- 100,000 a year, to close the front of a small mains power supply. The user adjusts the output through it and sees that the output is up.
- Datum: centre of the opening, on the seat.
- Opening: 14.5 × 37.6 mm, 1.8 mm deep, to be filled flush. The seat is the front of pairs of ribs at heights 0 and ±16.9. Their inner faces are at x ±6.5, and they end 5.2 mm behind the seat.
- Trimmer: 3.1 mm rotor at x 0, height 10.2, 1.7 mm behind the seat, turned with a small screwdriver.
- Lamp: shines forward at x 0, height 4.6.
- Circuit board: x −5.7 to −4.7. It comes within 1.2 mm of the seat up to heights ±14.4, and within 7 mm beyond them.
- Mains parts lie behind, so no finger may enter. It must stay in place when shaken in a van, at 40 °C.

Two things have to pass this plate, a screwdriver and light, and only the screwdriver needs a hole. That hole is 4.8 mm across, which shows the whole 3.1 mm rotor and keeps a finger out. For the lamp I thin a 4.5 mm spot from 1.8 to 1 mm from behind, so it glows through closed plastic.

The plate is injection moulded in flame-retardant PC-ABS, with its four snap legs in one piece. It measures 14.3 × 37.4 mm, which leaves 0.1 mm all round.

The legs stand at heights ±16.9, inside the outer ribs. They reach 6.7 mm back and stop 0.3 mm short of the board; nearer the middle, two would hit it. Each barb must spring in 0.45 mm, and has 0.2 mm of play. Bending a leg that far strains its root by about 1.5 × 1.1 × 0.45 / 5.4² = 2.5 %, acceptable for a snap made once. One corner has a 3.1 × 0.6 mm notch.

The part in build123d (millimetres):

```python
"""Front plate. Its back lies on y = 0."""

from build123d import *

PLAY = 0.1
DRAFT = 0.5
PLATE_W, PLATE_H, PLATE_T, NOTCH_W, NOTCH_H = 14.3, 37.4, 1.8, 3.1, 0.6
TRIM_Z, TRIM_HOLE = 10.2, 4.8
LAMP_Z, LAMP_D, LAMP_SKIN = 4.6, 4.5, 1
LEG_X, LEG_Z, LEG_W, LEG_T, LEG_L, LEG_BARB, LEG_RAMP = 6.4, 16.9, 2.4, 1, 5.4, 0.55, 1.3
CATCH_LAND = 0.3
SIDES = (1, -1)


def span(x0, x1, y0, y1):
    """A rectangle between two pairs of coordinates."""
    with BuildSketch(mode=Mode.PRIVATE) as sketch:
        with Locations(((x0 + x1) / 2, (y0 + y1) / 2)):
            Rectangle(abs(x1 - x0), abs(y1 - y0))
    return sketch.sketch


with BuildPart() as plate:
    with BuildSketch(Plane.XZ):
        Rectangle(PLATE_W, PLATE_H)
        add(span(-PLATE_W / 2, NOTCH_W - PLATE_W / 2, PLATE_H / 2 - NOTCH_H, PLATE_H / 2), mode=Mode.SUBTRACT)
        with Locations((0, TRIM_Z)):
            Circle(TRIM_HOLE / 2, mode=Mode.SUBTRACT)
    extrude(amount=PLATE_T)
    # The lamp glows through a thin spot
    with BuildSketch(Plane.XZ):
        with Locations((0, LAMP_Z)):
            Circle(LAMP_D / 2)
    extrude(amount=PLATE_T - LAMP_SKIN, taper=DRAFT, mode=Mode.SUBTRACT)
    # Snap legs
    for s in SIDES:
        with BuildSketch(Plane.XY.offset(s * LEG_Z)):
            Polygon((LEG_X - LEG_T - PLAY, 0), (LEG_X, 0), (LEG_X, LEG_L), (LEG_X + LEG_BARB, LEG_L), (LEG_X + LEG_BARB, LEG_L + CATCH_LAND),
                    (LEG_X, LEG_L + LEG_RAMP), (LEG_X - LEG_T, LEG_L + LEG_RAMP), align=None)
            mirror(about=Plane.YZ)
        extrude(amount=LEG_W / 2, both=True)

result = plate.part
```
